- Closes the mouth of a stator slot, so that no wire drops into the air gap or touches the earthed teeth.
- Distances are from the motor's axis. The tooth tips' undersides lie at 43 mm, with a 2.2 mm mouth between them.
- At 43 mm the slot is 3.9 mm wide. Its sides spread by 5° each from the slot's centre line and are lined with 0.25 mm film that ends at 43 mm.
- The nearest wire lies at 43.5 mm.
- The core is 25.6 mm long; the slot lining stands out 3.6 mm at each end.
- 120 V winding, insulation class B (130 °C), varnished and baked afterwards.
- Pushed in endways after winding.
- 36 per motor: 54,000,000 a year.

There is only 0.5 mm between tooth tip and wire, so the wedge has to be film. I use 0.25 mm polyester, die-cut and hot-folded into a channel, which insulates, takes the varnish and costs little at 54 million a year.

A flat strip would leave an open seam at each edge, just where the lining ends. The channel's two 3 mm legs run up inside the lining, so any leak path from wire to tooth has to go round that lap. The legs are folded by 85°, not 90°, to follow the slot's spreading sides.

Across the flat it is 3.4 mm, the slot less two thicknesses of lining; that is wider than the 2.2 mm mouth, so it can't fall through. The length is 32.8 mm, level with the lining at both ends. The folds have a 0.25 mm inside radius, one film thickness.

The part in FreeCAD (millimetres):

```python
"""Slot wedge.

y = 0 is the face against the tooth tips, 43 mm from the motor's axis; -y points away from the axis, into the slot.
z runs along the motor, from the middle of the core.
"""

import math

import FreeCAD as App
import Part
from FreeCAD import Vector

SHEET, SHEETS = 0.8, 32
FACE = SHEET * SHEETS / 2
SLOTS = 36
TOOTH = 3.6
SLOT_TOP = 43
SLOT_PITCH = 360 / SLOTS
FILM, CUFF = 0.25, 3.6
WEDGE_LEG, WEDGE_ANGLE = 3, 90 - SLOT_PITCH / 2  # the wedge's legs lap the liner, for creepage


def polar(r, angle):
    """A point at an angle from the top, toward +x."""
    return Vector(r * math.sin(math.radians(angle)), r * math.cos(math.radians(angle)), 0)


def lean(length, angle):
    return length * math.tan(math.radians(angle))


def mirrored(half):
    return half + [Vector(-v.x, v.y, v.z) for v in half[::-1]]


def bow(z, half, leg, angle, t, radius):
    """A strip's section: a flat under y = 0, with a leg bent down by the angle at each side."""
    tip = Vector(half, 0, z) + polar(leg, 90 + angle)
    foot = tip + polar(t, 180 + angle)
    centre = Vector(half - lean(radius + t, angle / 2), -radius - t, z)  # of the bend
    outer = [centre + polar(radius + t, a) for a in (0, angle / 2, angle)]
    inner = [centre + polar(radius, a) for a in (angle, angle / 2, 0)]
    p = mirrored([*outer, tip, foot, *inner])
    edges = [
        Part.Arc(p[0], p[1], p[2]),
        Part.LineSegment(p[2], p[3]),
        Part.LineSegment(p[3], p[4]),
        Part.LineSegment(p[4], p[5]),
        Part.Arc(p[5], p[6], p[7]),
        Part.LineSegment(p[7], p[8]),
        Part.Arc(p[8], p[9], p[10]),
        Part.LineSegment(p[10], p[11]),
        Part.LineSegment(p[11], p[12]),
        Part.LineSegment(p[12], p[13]),
        Part.Arc(p[13], p[14], p[15]),
        Part.LineSegment(p[15], p[0]),
    ]
    return Part.Face(Part.Wire([e.toShape() for e in edges]))


WEDGE_HALF = lean(SLOT_TOP, SLOT_PITCH / 2) - (TOOTH / 2 + FILM) / math.cos(math.radians(SLOT_PITCH / 2))

wedge = bow(-(FACE + CUFF), WEDGE_HALF, WEDGE_LEG, WEDGE_ANGLE, FILM, FILM).extrude(Vector(0, 0, 2 * (FACE + CUFF)))

result = wedge
Part.show(result)
```
